An electric actuator raises the head of a warning robot. Its lower end is pinned between two of these parts, which stand on the mast's steel base. The datum is the pin's centre.

- The base's upper face is 143 mm below the pin. Openings in the base begin 40 mm in front of the pin and 40 mm behind it.
- A plate that ties the mast's guide rods together moves up and down in front of the part, 36 mm from the pin. With the mast down, its underside is 12 mm above the base.
- The pin is an M8 bolt through the actuator's 20 mm wide eye. One part stands on each side, 10.25 mm from the middle.
- The actuator's case overhangs the part from 14 mm above the pin.
- The actuator pushes and pulls with 750 N, shared by the pair. It may tilt slightly about the pin.
- Inside a closed tower, sometimes damp.
- 120 a year.

Each part takes half of 750 N, or 375 N, in push and in pull. The pin stands 143 mm above the base, so buckling under the push is what to check first. A plate 5 mm thick and only 22 mm wide all the way down, free at the top, would buckle at about 5.8 kN. That is ample, so a flat plate does without a rib.

The outline is a triangle with rounded corners. At the top it is an 11 mm radius around the pin, which passes 3 mm under the actuator's case. At the foot it widens to 60 mm. This gives a long weld against fore-and-aft forces and stays 10 mm clear of the openings on both sides. The lowered tie plate passes 7 mm in front of it.

The hole is 8.4 mm for the M8 bolt, and the pressure there is about 375 / (8 × 5) = 9 MPa. Mild steel is laser cut and welded straight to the base, and needs no further machining. Bare, it would rust in the damp, so it is painted together with the base after welding.

CAD program (CadQuery, mm):

```python
"""Actuator lug, drawn lying flat. The origin is on the pin's axis, in one face of the plate; y is up on the robot, and x is fore and aft."""

import math
import cadquery as cq

DECK_Z = 285
STROKE = 400
MAST_BASE_T = 6
LUG_T = 5
ACTUATOR_CLOSED = 505
CLEVIS_PIN = 21
BASE_Z = DECK_Z + MAST_BASE_T
DISC_Z = 1360
TOP_PIN_Z = DISC_Z - CLEVIS_PIN
LOW_PIN_Z = TOP_PIN_Z - STROKE - ACTUATOR_CLOSED


def polar(centre, radius, degrees):
    return centre[0] + radius * math.cos(math.radians(degrees)), centre[1] + radius * math.sin(math.radians(degrees))


def bearing_of(a, b):
    return math.degrees(math.atan2(b[1] - a[1], b[0] - a[0]))


def tangents(circles):
    """The outward normal of each straight of a band that runs anticlockwise round circles (x, y, r)."""
    return [bearing_of(a, b) - math.degrees(math.acos((a[2] - b[2]) / math.dist(a[:2], b[:2]))) for a, b in zip(circles, circles[1:] + circles[:1])]


def band(circles):
    """The closed outline of that band."""
    normals = tangents(circles)
    outline = cq.Workplane("XY").moveTo(*polar(circles[0], circles[0][2], normals[-1]))
    for k, circle in enumerate(circles):
        ahead, r = circles[(k + 1) % len(circles)], circle[2]
        turn = (normals[k] - normals[k - 1]) % 360
        outline = outline.threePointArc(
            polar(circle, r, normals[k - 1] + turn / 2), polar(circle, r, normals[k])
        ).lineTo(*polar(ahead, ahead[2], normals[k]))
    return outline.close()


drop = LOW_PIN_Z - BASE_Z
lug = (
    band([(0, 0, 11), (-28, 2 - drop, 2), (28, 2 - drop, 2)])
    .extrude(LUG_T)
    .faces(">Z")
    .workplane(origin=(0, 0, LUG_T))
    .hole(8.4)
)

result = lug
```
